Servo motor shaft, 20,000 a year. z = 0 is the mounting face, positive into the motor.

- Output: 14 h6 to z = -30, key 5 x 5 x 16 centred at -17.3, M5 end thread.
- Lip seal for a 15 h11 shaft, z = 2 to 7.
- Bearing 6202 (15 x 35 x 11), z = 8.5 to 19.5, pushed on from the front and held both ways.
- Rotor core, bore 16 mm, z = 31 to 77, with a 1.5 mm ring at each end, all pressed on from the rear. Tabs in the core, 2.9 mm wide, reach in to radius 7.3 mm.
- Bearing 6001 (12 x 28 x 8), z = 92 to 100.
- Encoder: 8 mm hollow shaft, 12 mm deep, with a flat 3.5 mm from the axis; it seats at z = 106 and is clamped by a central M4 screw. Its flat must line up with the core's tabs.
- Loads: 180 N across at z = -17.3, 90 N along, 3.82 N m peak, 3000 rpm.

The diameters fall from a 19.5 mm collar toward both ends, so each part slides on from its own side. The collar backs the front bearing at 19.5 and the first rotor ring at 29.5.

The load bends the shaft most at the front bearing: 180 N x 31.3 mm over a 15 mm section is 17 MPa, or about 50 in the notch of the bearing's circlip groove. Plain C45 is strong enough, turned from bar with its seats ground; only the seal track must be hardened.

The seal track is 14.9 mm, within h11, so the bearing passes over it freely and a 0.8 mm cone leads it onto its 15.005 mm seat. Untreated C45, at about 200 HB, is too soft for the track: the lip would wear a groove in it and leak. So the track is induction-hardened to at least 45 HRC where the seal runs, z = 2 to 7, then plunge-ground to Ra 0.2 to 0.8 µm, without spiral marks that would pump oil past the lip. 

The core seat is 16.04 mm for a press fit. Behind it the shaft drops to 14.3 mm, which lets the core's tabs pass. Their keyway, 3 mm wide, runs out into this waist.

The rear journal is 12.005 mm and the encoder stub 7.98 mm. The stub's flat, the core's keyway and the output keyway all lie on one side.

CAD program (build123d, mm):

```python
"""Shaft."""

from math import radians, tan
from build123d import *

LEAD = 0.4  # lead-in chamfers
FRONT_BEARING, FRONT_BEARING_Z = (15, 35, 11, 21.4), 8.5  # 6202-2RS C3
REAR_BEARING, REAR_BEARING_Z = (12, 28, 8, 17.1), 92  # 6001-2RS C3
FRONT_BEARING_END, REAR_BEARING_END = FRONT_BEARING_Z + FRONT_BEARING[2], REAR_BEARING_Z + REAR_BEARING[2]
SHAFT_CLIP_D = 14.3
SHAFT_CLIP_SLOT = 1.1
SHEET_T = 0.5
SHEETS = 92
STACK_Z = 31
STACK_L = SHEETS * SHEET_T
STACK_END = STACK_Z + STACK_L
CORE_BORE = 16
CORE_PRESS = 0.04
CORE_KEYWAY_W = 3
CORE_KEYWAY_DEPTH = 0.8
RING_T = 1.5
SHAFT_D, SHAFT_OUT, SHAFT_CHAMFER = 14, 30, 0.8
NECK_D, SHOULDER_Z, NECK_END = 14.8, -5.5, -3.5
TRACK_D, SEAT_CONE_L = 14.9, 0.8  # 15 h11 for the lip seal, so that the bearing passes over it freely
KEY_W = 5
KEY_L = 16
KEY_Z = -17.3
KEYWAY_DEPTH = 3
KEYWAY_W, KEYWAY_L = KEY_W - 0.03, KEY_L + 0.2  # P9, so that the key stays in
NOSE_THREAD, NOSE_DRILL = 15, 18
COLLAR_D, WAIST_D, TAIL_D, SEAT_PRESS = 19.5, 14.3, 11, 0.005  # k5 under both inner rings
COLLAR_END, CORE_SEAT_END = STACK_Z - RING_T, STACK_END + RING_T + 1
CORE_KEYWAY = (STACK_Z + 0.2, CORE_SEAT_END + 0.5)  # centres of its round ends
STUB_D, STUB_PLAY, STUB_Z, STUB_END, STUB_THREAD, STUB_DRILL = 8, 0.02, 106, 117, 8.5, 11
STUB_FLAT, STUB_FLAT_L = 3.5, 9  # in line with the core's keyway, so that the encoder is clocked to the magnets
TAP_DRILL = {2.5: 2.05, 3: 2.5, 4: 3.3, 5: 4.2}


def slope(angle):
    return tan(radians(angle))


def outline(points, plane=Plane.XY):
    """A closed sketch through corners (a, b) or (a, b, radius)."""
    with BuildSketch(plane) as sketch:
        Polygon(*[p[:2] for p in points], align=None)
        for a, b, radius in (p for p in points if len(p) == 3):
            fillet(sketch.vertices().sort_by_distance((a, b, 0))[0], radius)
    face = sketch.sketch.face()
    return face if face.normal_at().dot(plane.z_dir) > 0 else -face


def half_section(points):
    """Corners (r, z) of what is revolved about z."""
    return outline(points, Plane.XZ)


def drill_point(d):
    return d / 2 / slope(70)


def tapped_hole(size, thread, drilled):
    """Corners of a blind tapped hole that runs from z = 0 along +z."""
    core = TAP_DRILL[size]
    return [(0, 0), (size / 2, 0), (size / 2, thread), (core / 2, thread), (core / 2, drilled), (0, drilled + drill_point(core))]


FRONT_SEAT_D, CORE_SEAT_D, REAR_JOURNAL_D, STUB_FIT_D = FRONT_BEARING[0] + SEAT_PRESS, CORE_BORE + CORE_PRESS, REAR_BEARING[0] + SEAT_PRESS, STUB_D - STUB_PLAY
FRONT_STEPS = [(SHAFT_D, -SHAFT_OUT, SHOULDER_Z, SHAFT_CHAMFER), (NECK_D, SHOULDER_Z, NECK_END, 0.3), (TRACK_D, NECK_END, FRONT_BEARING_Z, 0.05), (FRONT_SEAT_D, FRONT_BEARING_Z, FRONT_BEARING_END, 0),
               (COLLAR_D, FRONT_BEARING_END, COLLAR_END, 0.3)]
REAR_STEPS = [(STUB_FIT_D, STUB_END, STUB_Z, LEAD), (TAIL_D, STUB_Z, REAR_BEARING_END + 1, 0.3), (REAR_JOURNAL_D, REAR_BEARING_END + 1, REAR_BEARING_Z, LEAD), (WAIST_D, REAR_BEARING_Z, CORE_SEAT_END, 0.1),
              (CORE_SEAT_D, CORE_SEAT_END, COLLAR_END, 0.25)]
SEAT_CONE = [(TRACK_D / 2, FRONT_BEARING_Z), (FRONT_SEAT_D / 2, FRONT_BEARING_Z + SEAT_CONE_L)]  # the track pilots the bearing, and this cone leads it onto its seat


def stepped(steps):
    """Corners (r, z) along steps, from the shaft's end inward."""
    corners = []
    for d, start, end, edge in steps:
        corners += [(d / 2 - edge, start), (d / 2, start + edge * (1 if end > start else -1))] if edge else [(d / 2, start)]
        corners.append((d / 2, end))
    return corners


with BuildPart() as shaft:
    revolve(half_section([(0, -SHAFT_OUT), *stepped(FRONT_STEPS), *stepped(REAR_STEPS)[::-1], (0, STUB_END)]), Axis.Z)
    # the bearing's lead-in, the circlip groove and the tapped hole in each end
    revolve(half_section([*SEAT_CONE, (COLLAR_D / 2, FRONT_BEARING_Z)]), Axis.Z, mode=Mode.SUBTRACT)
    with BuildSketch(Plane.XY.offset(FRONT_BEARING_Z)):
        Circle(COLLAR_D / 2)
        Circle(SHAFT_CLIP_D / 2, mode=Mode.SUBTRACT)
    extrude(amount=-SHAFT_CLIP_SLOT, mode=Mode.SUBTRACT)
    revolve(half_section([(r, z - SHAFT_OUT) for r, z in tapped_hole(5, NOSE_THREAD, NOSE_DRILL)]), Axis.Z, mode=Mode.SUBTRACT)
    revolve(half_section([(r, STUB_END - z) for r, z in tapped_hole(4, STUB_THREAD, STUB_DRILL)]), Axis.Z, mode=Mode.SUBTRACT)
    for z, size, way in ((-SHAFT_OUT, 5, 1), (STUB_END, 4, -1)):
        revolve(half_section([(0, z), (size / 2 + 0.5, z), (0, z + way * (size / 2 + 0.5) / slope(30))]), Axis.Z, mode=Mode.SUBTRACT)
    with BuildSketch(Plane((KEYWAY_DEPTH - SHAFT_D / 2, 0, KEY_Z), x_dir=(0, 0, 1), z_dir=(-1, 0, 0))):
        SlotOverall(KEYWAY_L, KEYWAY_W)
    extrude(amount=KEY_W, mode=Mode.SUBTRACT)
    # keyway for the tabs of the rotor's sheets
    with BuildSketch(Plane((CORE_KEYWAY_DEPTH - CORE_BORE / 2, 0, sum(CORE_KEYWAY) / 2), x_dir=(0, 0, 1), z_dir=(-1, 0, 0))):
        SlotCenterToCenter(CORE_KEYWAY[1] - CORE_KEYWAY[0], CORE_KEYWAY_W)
    extrude(amount=CORE_KEYWAY_W, mode=Mode.SUBTRACT)
    with Locations((-STUB_FLAT, 0, STUB_END)):
        Box(STUB_D, STUB_D, STUB_FLAT_L, align=(Align.MAX, Align.CENTER, Align.MAX), mode=Mode.SUBTRACT)

result = shaft.part
```
